A toy car's gear lever is a plain 2 mm steel rod, 40 mm long. It needs a hub at one end and a finger knob at the other, and one design should do for both.

As hub:
- it swings freely on a 2 mm cross shaft (up to 2.014), between two collars that stand 5.0 mm apart, and pushes that shaft along either way;
- the rod points straight out from the shaft's axis;
- at the end of its swing the bare rod comes to rest on a 2 mm axle, 12.2 mm from the cross shaft.

As knob:
- it is pushed sideways by a finger with up to 2 N, about 44 mm from the cross shaft;
- it must feel smooth.

The rod (1.985 to 2.014 mm) must stay in both, with nothing to tighten. Classroom use, 20,000 a year.

Both ends must hold the same rod, so one T-shaped moulding can serve twice. HDPE grips plain wire by stretching and slides well on steel.

The cross barrel is 5 mm in diameter and 4.8 mm long, which leaves 0.2 mm in all between the collars. Its 2.1 mm bore turns freely on the shaft. A 2 N push at 44 mm tips it with 88 N mm. Over the 4.2 mm of straight bore that gives 6 × 88 / (2 × 4.2²) = 15 MPa at the ends, against roughly 25 for HDPE.

The stem is 4.6 mm thick and ends 7.4 mm from the cross axis, so only the bare rod reaches the axle. Its blind hole is 1.9 mm wide and 5.4 mm deep. It stops 2 mm from the cross axis, which leaves 0.95 mm of plastic between the two bores and sets the lever's length.

Outer edges are rounded by 0.3 mm for the finger.

The model, in CadQuery:

```python
"""Tee."""

import cadquery as cq

TIGHT_BORE = 1.9
FREE_BORE = 2.1
LEAD_IN = 0.3
EDGE_R = 0.3
TEE_D = 5
TEE_W = 4.8
TEE_STEM_D = 4.6
TEE_REACH = 7.4
TEE_FLOOR = 2  # from the cross bore's axis to the rod's end


def shaft_bore(d, z0, z1):
    """A bore with a lead-in at both mouths, to subtract."""
    r = d / 2
    return (
        cq.Workplane("XZ")
        .polyline([(0, z0), (r + LEAD_IN, z0), (r, z0 + LEAD_IN), (r, z1 - LEAD_IN), (r + LEAD_IN, z1), (0, z1)])
        .close()
        .revolve(360, (0, 0), (0, 1))
    )


stem = cq.Workplane("YZ").circle(TEE_STEM_D / 2).extrude(TEE_REACH)

tee = (
    cq.Workplane("XY")
    .cylinder(TEE_W, TEE_D / 2)
    .edges("%CIRCLE")
    .fillet(EDGE_R)
    .union(stem)
    .faces(">X")
    .edges()
    .fillet(EDGE_R)
    .cut(shaft_bore(FREE_BORE, -TEE_W / 2, TEE_W / 2))
    .faces(">X")
    .workplane(origin=(TEE_REACH, 0, 0))
    .cskHole(TIGHT_BORE, TIGHT_BORE + 2 * LEAD_IN, 90, depth=TEE_REACH - TEE_FLOOR)
)

result = tee
```
